- Carries a robotic thumb and swings it 80° about an upright axis.
- Datum: that axis is z, with z = 0 on the lower bearing's face; the thumb lies toward -y.
- Bearings: faces 17.2 mm apart, inner rings 3 × 5 mm. A 3 mm shaft slides in from below and must turn with the yoke.
- Swing drive: rod eye 3.94 mm thick on a 2 mm pin, 8 mm long with 0.2 mm end chamfers, at x = -3.8, y = 6.8, z = 9.6; up to 204 N.
- Thumb segment: turns 57° on a 2 mm pin along x at y = -18.3, z = 3.4, between cheeks 15.4 apart.
- Thumb drive: its tail fork, 4.8 mm gap, turns on a 2 mm pin along x at y = -11.8, z = 11.4; up to 200 N.
- Return spring: hook of 0.65 mm wire at x = 3.8, y = -6.4, z = 2.6; 12 N.
- 1 kg may rest on the thumb, 114 mm from the axis.
- Indoors, greased; 2,000 a year.

Pins in two directions, a crank and a spring ear all grow from one small hub. Milling that from solid takes many set-ups, so I cast it in wax-pattern moulds and finish only the fits.

I choose 42CrMo4, nickel plated. The thumb's two pins can then turn directly in reamed 2.05 mm bores. Aluminium would want 3 mm bushes, which leave just 1.2 mm of wall in a 5.4 mm boss.

The hub is 6 mm round its 3 mm bore, with 5 mm shoulders that touch only the inner rings. They are cast long and ground to 17.16 mm, for 0.04 mm of end play without shims. A side boss holds an M2 set screw that locks the shaft.

The web is 4.3 mm thick to enter the drive's 4.8 mm fork. At the base pin it widens to 14.9 mm, so that the cheeks guide the thumb sideways. Two crank cheeks, 4.5 mm apart, hold their pin on both sides of the rod. Between its end chamfers it bears on 1.55 mm of each cheek, at a pressure of 204 / (2 × 2 × 1.55) = 33 MPa. The spring's ear is 1.7 mm thick, with a 1.2 mm eye.

CAD program (FreeCAD, mm):

```python
"""Yoke. The axes are the brief's, but z = 0 lies 23.4 mm below the lower bearing's face."""

import math
import FreeCAD as App
import Part
from FreeCAD import Vector

FINE_DRAFT = 0.5  # degrees, on the base pin's boss
PIN = 2.0  # every pivot is a hardened m6 dowel, tight in one member
TIGHT = 0.02  # a dowel's seat is reamed so much under
PIN_SEAT = PIN - TIGHT
PIN_RUN = 2.05
LEAD_IN = 0.3  # chamfer at the mouth by which a pin goes in
LUG_T = 3.0
LUG_Z = (19.5, 41.5)
SWING_NOW = -29.0
CRANK_R = 7.8
SWING_Z = 33.0
SWING_SHAFT, SWING_BEARING = 3.0, (8.0, 4.0, 9.5, 0.9)  # F693: outside, width, flange, its width
SWING_RING = 5.0
YOKE_HUB_D, YOKE_WEB, YOKE_BOSS_R, CRANK_R_END, CRANK_T, CRANK_GAP = 6.0, 4.3, 2.7, 2.2, 2.2, 4.5
YOKE_SHOULDER, YOKE_PLAY = 0.4, 0.04  # its shoulders are ground to this end play between the bearings
GRUB_Z = 26.1
GRUB_BOSS = (4.2, 4.6)
SWING_HOOK = (3.8, -6.4, 26.0)
HOOK_HOLE = 1.2
HOOK_EAR = 1.7
THUMB_PIN = (-65.7, 91.7)
THUMB_LEAN = 46.0
THUMB_BASE = (-13.8, -79.2)
THUMB_TAIL = (-3.5, -78.3)
THUMB_W = 18.0
THUMB_WALL = 1.3


def turned(point, degrees):
    c, s = math.cos(math.radians(degrees)), math.sin(math.radians(degrees))
    return point[0] * c - point[1] * s, point[0] * s + point[1] * c


def plus(a, b):
    return a[0] + b[0], a[1] + b[1]


YOKE_BASE, YOKE_TAIL = (plus(THUMB_PIN, turned(p, THUMB_LEAN)) for p in (THUMB_BASE, THUMB_TAIL))
CRANK = turned((0, CRANK_R), -SWING_NOW)  # x, y on the yoke
SWING_FACES = (LUG_Z[0] + LUG_T + SWING_BEARING[3], LUG_Z[1] - SWING_BEARING[3])  # of its two bearings
YOKE_Z = (SWING_FACES[0] + YOKE_PLAY / 2, SWING_FACES[1] - YOKE_PLAY / 2)


def outline(points):
    """A face through corners (a, b), or (a, b, radius) where they are rounded."""
    corners, ends = [Vector(p[0], p[1], 0) for p in points], []
    for k, p in enumerate(points):
        here = corners[k]
        if len(p) < 3 or not p[2]:
            ends.append((here,))
            continue
        a, b = (corners[k - 1] - here).normalize(), (corners[(k + 1) % len(points)] - here).normalize()
        half = a.getAngle(b) / 2
        reach = p[2] / math.tan(half)
        ends.append((here + a * reach, here + (a + b).normalize() * (p[2] / math.sin(half) - p[2]), here + b * reach))
    edges = []
    for this, after in zip(ends, ends[1:] + ends[:1]):
        if len(this) == 3:
            edges.append(Part.Arc(*this).toShape())
        if (after[0] - this[-1]).Length > 1e-5:
            edges.append(Part.makeLine(this[-1], after[0]))
    return Part.Face(Part.Wire(edges))


def hole(place, along, d, depth):
    """A through hole, run out 0.4 at both ends."""
    return Part.makeCylinder(d / 2, depth + 0.8, place - along * 0.4, along)


def reamed(place, along, d, depth):
    """A pin's hole, with a lead-in at its mouth."""
    r, mouth = d / 2, round(d + 2 * LEAD_IN, 1) / 2
    lead_in = Part.makeCone(mouth + 0.4, r, mouth - r + 0.4, place - along * 0.4, along)
    return hole(place, along, d, depth).fuse(lead_in)


def pin_hole(point, width, d=PIN_SEAT):
    """Reamed from +x, through a piece of that width."""
    return reamed(Vector(width / 2, *point), Vector(-1, 0, 0), d, width)


def cast_yoke():
    """Hub on the swing shaft, a web to the thumb's two root pins, the swing cylinder's crank and the spring's ear"""
    (by, bz), (ty, tz), r = YOKE_BASE, YOKE_TAIL, YOKE_BOSS_R
    (low, high), hub, seat = YOKE_Z, YOKE_HUB_D / 2, SWING_RING / 2
    yoke = Part.makeCylinder(hub, high - low - 2 * YOKE_SHOULDER, Vector(0, 0, low + YOKE_SHOULDER))
    pieces = [Part.makeCylinder(seat, high - low, Vector(0, 0, low))]

    web = outline([(0, low + 0.9), (0, tz + r), (ty - r, tz + r, r), (ty - r, tz - 1.5, 2.0), (ty - 1.7, tz - 4.4, 2.0),
                   (by, bz + 2), (by, bz - 2), (by + 7, low + 0.9, 4.0)])
    upright = App.Placement(Vector(-YOKE_WEB / 2, 0, 0), App.Rotation(Vector(1, 1, 1), 120))  # x, y to y, z
    pieces.append(web.transformed(upright.toMatrix()).extrude(Vector(YOKE_WEB, 0, 0)))

    half = YOKE_BOSS_W / 2
    r_end = r - half * math.tan(math.radians(FINE_DRAFT))
    for side in (1, -1):
        pieces.append(Part.makeCone(r, r_end, half, Vector(0, by, bz), Vector(side, 0, 0)))

    end = Vector(CRANK[0], CRANK[1], 0)
    across = Vector(-CRANK[1], CRANK[0], 0) * (CRANK_R_END / CRANK_R)
    tip = end * (1 + CRANK_R_END / CRANK_R)
    crank = Part.Face(Part.Wire([
        Part.makeLine(across * -1, end - across),
        Part.Arc(end - across, tip, end + across).toShape(),
        Part.makeLine(end + across, across),
        Part.makeLine(across, across * -1),
    ])).extrude(Vector(0, 0, CRANK_T))
    for z in (SWING_Z - CRANK_GAP / 2 - CRANK_T, SWING_Z + CRANK_GAP / 2):
        pieces.append(crank.translated(Vector(0, 0, z)))

    pieces.append(Part.makeCylinder(GRUB_BOSS[0] / 2, GRUB_BOSS[1], Vector(0, 0, GRUB_Z), Vector(-1, 0, 0)))

    x, y, z = SWING_HOOK
    ear = outline([(0, y - HOOK_EAR), (x + HOOK_EAR, y - HOOK_EAR, HOOK_EAR - 0.1),
                   (x + HOOK_EAR, y + HOOK_EAR, HOOK_EAR - 0.1), (0, y + HOOK_EAR)])
    pieces.append(ear.extrude(Vector(0, 0, HOOK_EAR)).translated(Vector(0, 0, z - HOOK_EAR / 2)))
    return yoke.multiFuse(pieces).removeSplitter()


YOKE_BOSS_W = THUMB_W - 2 * THUMB_WALL - 0.5


def yoke_holes():
    crank, wall = CRANK_GAP + 2 * CRANK_T, GRUB_BOSS[1] - SWING_SHAFT / 2 + 0.5
    x, y, z = SWING_HOOK
    return [reamed(Vector(0, 0, YOKE_Z[0]), Vector(0, 0, 1), SWING_SHAFT, YOKE_Z[1] - YOKE_Z[0]),
            reamed(Vector(*CRANK, SWING_Z + crank / 2), Vector(0, 0, -1), PIN_SEAT, crank),
            hole(Vector(x, y, z - HOOK_EAR / 2), Vector(0, 0, 1), HOOK_HOLE, HOOK_EAR),
            hole(Vector(-GRUB_BOSS[1], 0, GRUB_Z), Vector(1, 0, 0), 2, wall),
            pin_hole(YOKE_BASE, YOKE_BOSS_W, PIN_RUN), pin_hole(YOKE_TAIL, YOKE_WEB, PIN_RUN)]


yoke = cast_yoke()
for drilled in yoke_holes():
    yoke = yoke.cut(drilled)

result = yoke.removeSplitter()
Part.show(result)
```
